- Job: lets liquid up into a hand pump's cylinder and shuts when the piston is pressed down. It also carries the intake tube.
- Datum: the flat end face of the block's socket, pointing down. The valve seals against this face, round a 4.5 mm hole.
- Socket: M12 x 1 thread, open 9.8 mm below the datum.
- Ball: alumina, 4 mm, closing by its own weight; it should lift about 1.5 mm.
- Ball stop: a four-vaned star, 7.6 mm across and 5 mm high, pressed in from above and flush with the datum.
- Intake tube: FEP, 8 mm outside and 6 mm bore, pushed on from below, its end 16.5 mm below the datum.
- Pressure: 2 bar above the closed ball.
- Environment: acids and solvents; steam at 121 °C.
- Quantity: 20,000 a year.

Acids, solvents and steam together point to PFA, which can be injection moulded. The ball rests on a cone of 30° to the axis, touching it on a 3.46 mm circle. Four ribs 4.2 mm apart keep it central. The 6.4 mm cage leaves about 9 mm² between the lifted ball and the cone, more than the 7 mm² of the 3 mm bore, so the ball does not throttle the flow.

The top narrows to a land 0.8 mm wide, so that modest tightening seals it without a gasket. A hexagon 10 mm across flats turns the valve; its corners stay inside the 12 mm thread, and the tube butts against it. The barb's 6.6 mm crest stretches the 6 mm tube by a tenth.

The mould splits lengthwise for the outside. Two pins meet below the seat: one forms seat and land, the other the barb's cone, so neither carries a seam.

CAD program (CadQuery, mm):

```python
"""Intake valve. Origin on the narrow land that seals in the block."""

from math import cos, radians, tan
import cadquery as cq

INTAKE_D = 12
PORT_D = 3
BALL_D = 4
SEAT_ANGLE = 30
STAR_D = 7.4
STAR_H = 5
CAGE_D = 6.4
CAGE_L = 7
INTAKE_NECK = 12
BARB_TOP = 16.5
INTAKE_FLATS, BARB_L, BARB_CONE, BARB_SHANK, BARB_CREST = 10, 7, 3, 6.3, 6.6  # for a 10 mm socket and a tube of bore 6
CONE = tan(radians(SEAT_ANGLE))
INTAKE_THROAT = CAGE_L + (CAGE_D - PORT_D) / 2 / CONE


def spin(*points):
    """Revolves an (r, z) profile about the Z axis."""
    return cq.Workplane("XZ").polyline(points).close().revolve(360, (0, 0), (0, 1))


neck, shank, tip = INTAKE_NECK, BARB_SHANK / 2, -BARB_TOP - BARB_L
hexagon = (
    cq.Workplane("XY", origin=(0, 0, -neck))
    .polygon(6, INTAKE_FLATS / cos(radians(30)))
    .extrude(neck - BARB_TOP)
)
body = spin((0, 0), (STAR_D / 2 + 0.8, 0), (INTAKE_D / 2, -0.6), (INTAKE_D / 2, -neck), (shank, -neck), (shank, tip + BARB_CONE + 0.4),
            (BARB_CREST / 2, tip + BARB_CONE), (shank - 0.4, tip), (0, tip))
bore = spin((0, 0), (STAR_D / 2, 0), (STAR_D / 2, -STAR_H), (CAGE_D / 2, -STAR_H), (CAGE_D / 2, -CAGE_L), (PORT_D / 2, -INTAKE_THROAT),
            (PORT_D / 2 + 0.2, tip), (0, tip))
ribs = (  # ribs that guide the ball
    cq.Workplane("XY", origin=(0, 0, -STAR_H))
    .polarArray(BALL_D / 2 + 0.1, 0, 360, 4)
    .rect(1.5, 1, centered=(False, True))
    .extrude(STAR_H - INTAKE_THROAT)
)

result = body.union(hexagon).cut(bore).union(ribs)
```
